We need 8,000 shafts a year for a drone's outrunner motor, each clamping a propeller at one end and holding its rotor down at the other. From the top face of the upper bearing, two 5 mm bore bearings lie at -5 to 0 and -17 to -12 mm; the rotor cap, bored 5 mm, lies at 1.2 to 6.3 mm; above it come a 7.5 mm propeller hub and an M5 flange nut 5.4 mm high. Below the lower bearing, an M3 screw and washer squeeze a 1 mm O-ring by 0.2 mm against a 0.3 mm shim. The propeller pulls up with 20 N and takes up to 0.42 N m through friction on the cap, at up to 22,700 rpm, outdoors.

Bearings and cap need ground diameters on a hard, rust-resistant surface. So the shaft is 420 stainless, turned, hardened and ground.

A collar 6.8 mm across and 1.2 mm thick does two jobs. Its underside rests on the upper bearing, and its top takes the clamp of nut, propeller and cap. Grooves of 4.8 mm on both sides let the grinding wheel run out. The bearing length is 4.99 mm, a sliding fit, so the O-ring can take up end play. The cap's seat is 5.03 mm, a press fit.

The lower end stops 1.1 mm below its bearing: 0.3 mm of shim and 0.8 mm of squeezed O-ring. It is tapped M3.

The top has 9 mm of M5 thread, starting just inside the hub. With friction of 0.2 at a mean radius of 4.6 mm, 0.42 N m needs 420 / (0.2 x 4.6) = about 460 N of clamp. The tip is drilled 2 mm to save mass, and still sees only 460 / 11 = 42 MPa.

The part in CadQuery (millimetres):

```python
"""Motor shaft, standing on its M3 end at z = 0; the upper bearing's top face is at z = 18.1.

MOTOR_H, TUBE_H and LOWER_BEARING_Z are heights from the motor's mounting face, at z = -2.4.
"""

from math import radians, tan
import cadquery as cq

M3_CORE = 2.5
MOTOR_H = 26.8
TUBE_H = 20.5
LOWER_BEARING_Z = 3.5
PRESS_FIT = 0.03
SLIP_FIT = 0.01
LEAD_IN = 0.3
COLLAR_D, COLLAR_T = 6.8, 1.2  # the propeller nut clamps propeller and cap against this collar of the shaft
NECK_D, NECK_L = 4.8, 1  # grinding reliefs beside the collar
SHAFT_D = 5
SHAFT_OUT = 15.5
SHAFT_HOLLOW_D = 2
SHAFT_HOLLOW_L = 10
ORING_GAP = 0.8
SHAFT_TAP = 6.5
SHAFT_DRILL = 8.5
SHIM_T = 0.3
SHAFT_Z = LOWER_BEARING_Z - SHIM_T - ORING_GAP
SHAFT_L, COLLAR_AT, SEAT_END = MOTOR_H + SHAFT_OUT - SHAFT_Z, TUBE_H - SHAFT_Z, MOTOR_H - LEAD_IN - SHAFT_Z


point, r, seat = tan(radians(31)), (SHAFT_D - SLIP_FIT) / 2, (SHAFT_D + PRESS_FIT) / 2
neck, shoulder = NECK_D / 2, COLLAR_AT + COLLAR_T
collar = [(r, COLLAR_AT - NECK_L), (neck, COLLAR_AT - NECK_L), (neck, COLLAR_AT), (COLLAR_D / 2, COLLAR_AT), (COLLAR_D / 2, shoulder),
          (neck, shoulder), (neck, shoulder + NECK_L), (seat, shoulder + NECK_L), (seat, SEAT_END), (r, SEAT_END)]
shaft = (
    cq.Workplane("XZ")
    .polyline([
        (0, SHAFT_DRILL + M3_CORE / 2 * point), (M3_CORE / 2, SHAFT_DRILL), (M3_CORE / 2, SHAFT_TAP), (1.5, SHAFT_TAP), (1.5, 0),
        (r - LEAD_IN, 0), (r, LEAD_IN), *collar, (r, SHAFT_L - 0.5), (r - 0.5, SHAFT_L),
        (SHAFT_HOLLOW_D / 2, SHAFT_L), (SHAFT_HOLLOW_D / 2, SHAFT_L - SHAFT_HOLLOW_L),
        (0, SHAFT_L - SHAFT_HOLLOW_L - SHAFT_HOLLOW_D / 2 * point),
    ])
    .close()
    .revolve(360, (0, 0, 0), (0, 1, 0))
)

result = shaft
```
